The moving end of a drag chain has to be fixed to a vertical arm that travels 550 mm at 1.5 m/s. The arm is 44 mm wide and has two M4 threads in its back, 26 mm apart vertically, 16.5 mm left of its centre line. The chain hangs behind the arm, 3 to 41 mm from its back, and its end bracket bolts sideways to a vertical face 19.3 mm right of the centre line, with two M4 screws 15 and 29 mm behind the arm's back and 26 mm above the upper thread. A slot in the arm, where the tubes enter, ends 25 mm below the lower thread and must stay open. Stopping in 15 mm, 0.3 kg of chain and tubes brings 23 N on average, perhaps twice that at the peak. 400 a year are needed.

Two faces at a right angle are wanted, one on the arm and one beside the chain: an angle in 2 mm DC01, laser-cut with a single bend and powder coated.

The flange on the arm is 48 mm high. It covers both threads and ends 15 mm above the tube slot. The upright is 115 mm high and reaches 41 mm behind the arm, the full width of the chain. Its lower edge slopes back toward the arm, where no chain is fixed.

The chain's load is vertical and so runs parallel to the upright, in whose plane the sheet is stiff, but 12 mm to its side. The 46 N peak thus also bends the upright, with 550 N mm: 30 MPa where the chain's two holes leave 28 mm of its width, far below the 140 MPa or more at which DC01 yields. At a 46 N peak, 22 mm behind the arm and 25 mm to the side of its threads, two screws 26 mm apart take 39 N of pull and 50 N across, made up of 44 N from the side lever and, at a right angle to it, 23 N of the load itself; M4 is ample. The upright also has an L-shaped slot, 3 mm wide, above the chain's screws.

The model, in CadQuery:

```python
"""Chain hanger, where it sits on the arm: x runs to the right as seen from the arm's front, y to the back, z up.

The arm's centre line is at x = -5, its back at y = 25, and its two threads are at z = 550 and 576.
"""

import math
import cadquery as cq

SIDES = (-1, 1)
CLEAR = {3: 3.4, 4: 4.5, 5: 5.5, 6: 6.6, 8: 9, 10: 11}  # ISO 273 medium
SHEET = 2


def polar(r, degrees):
    return r * math.cos(math.radians(degrees)), r * math.sin(math.radians(degrees))


RAIL_X = -5
ARM_W = 44
ARM_D = 25
ARM_PORT_X = 16.5
CHAIN_PITCH = 32
CHAIN_H = 22
CHAIN_Y = (28, 66)
CHAIN_SCREW_OFF = 29
CHAIN_SCREW_Y = 7
CHANNEL_X = 124
CHAIN_PINS = [(CHANNEL_X - SHEET - CHAIN_H / 2, 206)]
CHAIN_HEADINGS = [90] * 3 + [92] * 12 + [102, 137, 168, 218, 256, 270, 270]
for heading in CHAIN_HEADINGS:
    CHAIN_PINS.append(tuple(a + b for a, b in zip(CHAIN_PINS[-1], polar(CHAIN_PITCH, heading))))
HANGER_X = CHAIN_PINS[-1][0] + CHAIN_H / 2
HANGER_SCREWS = [(sum(CHAIN_Y) / 2 + s * CHAIN_SCREW_Y, CHAIN_PINS[-1][1] - CHAIN_SCREW_OFF) for s in SIDES]
HANGER_Z, HANGER_KNEE = (540, 655), 588
HANGER_THREADS = [(RAIL_X - ARM_PORT_X, z) for z in (550, 576)]

t, (z0, z1), y = SHEET, HANGER_Z, ARM_D + 2 * SHEET

# the plate that carries the chain
side = (
    cq.Workplane("YZ", origin=(HANGER_X, 0, 0))
    .polyline([(y, z0), (y + 8, z0), (CHAIN_Y[1], HANGER_KNEE), (CHAIN_Y[1], z1), (y, z1)])
    .close()
    .pushPoints(HANGER_SCREWS)
    .circle(CLEAR[4] / 2)
    .extrude(t)
    .edges("|X").edges(">Y").edges(">Z").fillet(3)
    .edges("|X").edges(">Y").edges("<Z").fillet(4)
    .edges("|X").edges("<Z").edges(">Y").fillet(2)
)

# a square bend, with an inner radius of one sheet thickness
bend = (
    cq.Workplane("XY", origin=(HANGER_X - t, y, z0))
    .moveTo(0, -2 * t)
    .threePointArc(polar(2 * t, -45), (2 * t, 0))
    .lineTo(t, 0)
    .threePointArc(polar(t, -45), (0, -t))
    .close()
    .extrude(HANGER_KNEE - z0)
)

# the plate against the arm's back
left = RAIL_X - ARM_W / 2
back = (
    cq.Workplane("XZ", origin=(0, ARM_D, 0))
    .moveTo(left, z0)
    .rect(HANGER_X - t - left, HANGER_KNEE - z0, centered=False)
    .pushPoints(HANGER_THREADS)
    .circle(CLEAR[4] / 2)
    .extrude(-t)
    .edges("|Y").edges("<X").fillet(3)
)

# the L-shaped slot
slot = (
    cq.Workplane("YZ", origin=(HANGER_X, 0, 0))
    .polyline([(40, 622), (56, 622), (56, 640), (53, 640), (53, 625), (40, 625)])
    .close()
    .extrude(t)
    .edges("|X").fillet(1)
)

result = side.union(bend).union(back).cut(slot)
```
